A cased gun stands on this part, low down beside a tilting post. Distances out are from the post's centre, heights from its pivot.
- The part lies against a flat cheek whose outer face is 19 mm out, and hangs on the M6 pivot bolt.
- A 5 mm spring pin from the post, 13 mm below the pivot, grips it so that it leans with the post.
- The case is centred 95 mm out, up to 75 mm thick, and presses down with 150 N, perhaps at the very end or along one edge.
- The base's foot lies 40 mm below the pivot and must be cleared as the post leans back 60 degrees.
- A stock vinyl grip for 1/4 × 1 in flat bar covers the bearing surface.
- It may reach no further than 150 mm out.
- Yearly need: 2,000.

An L from one strip gives a flat upright for the cheek and a flat shelf for the butt with a single bend. The strip is 5052 aluminium, 25.4 × 6 mm, to suit the grip. The bend has a 9 mm inside radius, the least this plate bears.

The shelf reaches 112 mm out, under most of a 75 mm case. With 150 N at its end, the upright's weakest section, at the bolt hole, sees 150 × 90 / 115 mm³ ≈ 118 MPa. Yield is 193.

The upright runs 21 mm below the pivot, so its heel presses on the cheek and there is room for the pin. With the post 60 degrees back, the shelf's rear edge lies 28 mm behind the pivot, and a load there puts 150 × 28 / 13 ≈ 323 N on that pin. The lower corners stay within 25 mm of the pivot and clear the foot.

Both holes are drilled after bending, in a jig, so that the two arms sit level. The pin's hole is plugged during powder coating to keep its press fit.

The model, in OpenSCAD:

```openscad
/*
Arm. Bolt and pin fix it to the post, so that it stays square to the post at every lean.

x runs out from the post's centre; z runs up from the floor under the base, with the pivot at PIVOT_Z.
*/

$fn = 96;

INCH = 25.4;
BAR_W = INCH; // width of the strip
BOLT_HOLE = 6.3; // drilled; 0.14 of play on a bolt's plain shank once coated
POST_W = INCH;
PIVOT_Z = 46;
ANGLE_T = INCH / 4;
CHEEK_X = POST_W / 2 + ANGLE_T; // outer face of a cheek
PIN_DROP = 13;
ARM_T = 6;
ARM_BEND_R = 9; // the least inside radius that this plate bears
ARM_TOP = 71;
ARM_FOOT = 25;
ARM_FOOT_R = 5;
ARM_TIP = 112;
ARM_TIP_R = 12;
PIN_D = 5;

bend_x = CHEEK_X + ARM_T + ARM_BEND_R;
bend_z = ARM_TOP - ARM_T - ARM_BEND_R;

eps = 0.01;

// quarter turn of the bend, from the top of the arm to its leg
function bend(r) = [
    for (i = [0 : $fn / 4])
        let (a = 90 + i * 360 / $fn)
            [bend_x + r * cos(a), bend_z + r * sin(a)]
];

function reversed(points) = [for (i = [len(points) - 1 : -1 : 0]) points[i]];

module profile() {
    polygon(concat(
        [[ARM_TIP, ARM_TOP]],
        bend(ARM_BEND_R + ARM_T),
        [[CHEEK_X, ARM_FOOT], [CHEEK_X + ARM_T, ARM_FOOT]],
        reversed(bend(ARM_BEND_R)),
        [[ARM_TIP, ARM_TOP - ARM_T]]
    ));
}

// waste outside a corner of radius r, about the centre of its arc
module corner(r) {
    difference() {
        square(r + eps);
        circle(r);
    }
}

// hole through the leg at height z
module leg_hole(d, z) {
    translate([CHEEK_X - eps, 0, z])
        rotate([0, 90, 0])
            cylinder(d = d, h = ARM_T + 2 * eps);
}

module arm() {
    difference() {
        rotate([90, 0, 0])
            linear_extrude(BAR_W, center = true)
                profile();

        for (side = [0, 1])
            mirror([0, side, 0]) {
                translate([ARM_TIP - ARM_TIP_R, BAR_W / 2 - ARM_TIP_R, ARM_TOP - ARM_T - eps])
                    linear_extrude(ARM_T + 2 * eps)
                        corner(ARM_TIP_R);

                translate([CHEEK_X - eps, BAR_W / 2 - ARM_FOOT_R, ARM_FOOT + ARM_FOOT_R])
                    rotate([90, 0, 90])
                        linear_extrude(ARM_T + 2 * eps)
                            mirror([0, 1])
                                corner(ARM_FOOT_R);
            }

        leg_hole(BOLT_HOLE, PIVOT_Z);
        leg_hole(PIN_D, PIVOT_Z - PIN_DROP);
    }
}

arm();
```
